A small lampholder hangs on the end of a battery box's lead, outdoors. Give it an insulating skin that covers its solder joints and holds the lead.

Datum: centre of the mouth, z toward the lead, mm.
- Lampholder: brass shell 6.0 in diameter, z 0 to 6, its wall only 0.3. One solder tag, 1.6 wide, reaches sideways to x -4.9 at z 6. The other stands on the axis up to z 8.
- Lead: two PVC-covered cores, 1.5 each. One goes to the axis tag, the other to the side tag at x -4.1. They leave rearward side by side, at x 0 and -1.4.
- The finished socket passes through a 14 hole, lead following.

The user may pull on the lead with 20 N. Needed: 200,000 a year.

Soft PVC moulded straight round the soldered lampholder covers the joints and fuses with the lead's own PVC, so no clamp or screw is needed. The mould parts through the plane of the cores, and a mandrel inside the shell backs its thin wall.

The barrel is 8.4 mm across, which leaves 1.2 mm over the shell at the mouth. A lobe 3.2 mm wide covers the side tag and its core, with a 6 mm step between lobe and barrel. Over the lobe the housing measures 12.0 mm, so it passes the 14 mm hole.

It is 10 mm long, which buries about 5 mm of one core and 2 mm of the other. The fused area is π x 1.5 x 7 = 33 mm². At an assumed 3 MPa that holds about 100 N, against the 20 N asked. The short grip on the axis core is the weak point and has to be pull-tested.

The model, in OpenSCAD:

```openscad
// Socket housing.

$fn = 96;
eps = 0.001;

draft = 1;
core_d = 1.5;
socket_d = 8.4;
socket_l = 10;
shoulder_d = 6;
shoulder_x = -2.7;
fin_t = 3.2;
fin_x = -7.8;
shell_d = 6;
shell_l = 6;
shell_t = 0.3;
insulator_d = 5;
insulator_t = 0.4;
eyelet_head_d = 2.2;
leaf_t = 0.15;
terminal_w = 1.6;
eye_d = 0.7;
shell_tag_x = -4.1;
centre_tag_z = 8;
core_pitch = core_d - 0.1;
bend_r = 1;
lead_ends = [  // x and z of each core in the housing, from its rear face to its tag
    [[-core_pitch, socket_l], [-core_pitch, socket_l - 1], [shell_tag_x, shell_l + 1.3], [shell_tag_x, shell_l]],
    [[0, socket_l], [0, centre_tag_z]],
];

function heading(a, b) = atan2(b.y - a.y, b.x - a.x);
function along(h) = [cos(h), sin(h)];
function left(h) = [-sin(h), cos(h)];

// points and headings round the corner b, on the way from a to c
function bend(a, b, c) =
    let (
        from = heading(a, b),
        turn = heading(b, c) - from,
        r = sign(turn) * bend_r,
        start = b - r * tan(turn / 2) * along(from),
        steps = ceil(abs(turn) * $fn / 360)
    )
    [for (i = [0:steps]) let (h = from + turn * i / steps) [start + r * (left(from) - left(h)), h]];

// a round core along a way of x and z points, its end sunk into the tag by eps
module core(way) {
    last = len(way) - 1;
    end_heading = heading(way[last - 1], way[last]);
    stations = concat(
        [[way[0], heading(way[0], way[1])]],
        [for (i = [1:1:last - 1]) each bend(way[i - 1], way[i], way[i + 1])],
        [[way[last] + eps * along(end_heading), end_heading]]
    );
    n = $fn;
    rings = len(stations);
    polyhedron(
        points = [
            for (s = stations, i = [0:n - 1])
                let (a = 360 * i / n, p = s[0] + core_d / 2 * cos(a) * left(s[1]))
                [p.x, core_d / 2 * sin(a), p.y]
        ],
        faces = concat(
            [[for (i = [n - 1:-1:0]) i]],
            [
                for (j = [0:rings - 2], i = [0:n - 1])
                    let (k = (i + 1) % n)
                    [j * n + i, j * n + k, (j + 1) * n + k, (j + 1) * n + i]
            ],
            [[for (i = [0:n - 1]) (rings - 1) * n + i]]
        )
    );
}

module socket_insert(beyond) {
    // the lampholder on the end of its lead, which reaches that far beyond the housing
    back = shell_l + insulator_t;

    translate([0, 0, shell_l])
        mirror([0, 0, 1])
            cylinder(d = shell_d, h = shell_l + eps);
    translate([0, 0, shell_l - eps])
        cylinder(d = insulator_d, h = insulator_t + eps);
    translate([0, 0, back - eps])
        cylinder(d = eyelet_head_d, h = leaf_t + eps);

    // solder tag
    translate([0, 0, shell_l])
        mirror([0, 0, 1])
            linear_extrude(shell_t)
                difference() {
                    hull() {
                        circle(d = terminal_w);
                        translate([shell_tag_x, 0]) circle(d = terminal_w);
                    }
                    translate([shell_tag_x, 0]) circle(d = eye_d);
                }

    translate([0, 0, (back + centre_tag_z) / 2])
        difference() {
            cube([shell_t, terminal_w, centre_tag_z - back], center = true);
            rotate([0, 90, 0])
                cylinder(d = eye_d, h = shell_t + 2 * eps, center = true);
        }

    for (end = lead_ends)
        core([end[0] + [0, beyond], for (i = [1:len(end) - 1]) end[i]]);
}

module drafted_cylinder(d) {
    h = socket_l + eps;
    cylinder(r1 = d / 2, r2 = d / 2 - h * tan(draft), h = h);
}

module housing() {
    difference() {
        intersection() {
            union() {
                drafted_cylinder(socket_d);
                translate([shoulder_x, 0, 0]) drafted_cylinder(shoulder_d);
                hull()
                    for (x = [fin_x + fin_t / 2, -fin_t / 2])
                        translate([x, 0, 0]) drafted_cylinder(fin_t);
            }
            // the rear face is drafted both ways from the parting
            rotate([90, 0, 90])
                linear_extrude(3 * socket_d, center = true)
                    polygon([
                        [-socket_d, -socket_l],
                        [socket_d, -socket_l],
                        [socket_d, socket_l - socket_d * tan(draft)],
                        [0, socket_l],
                        [-socket_d, socket_l - socket_d * tan(draft)],
                    ]);
        }
        socket_insert(1);
    }
}

housing();
```
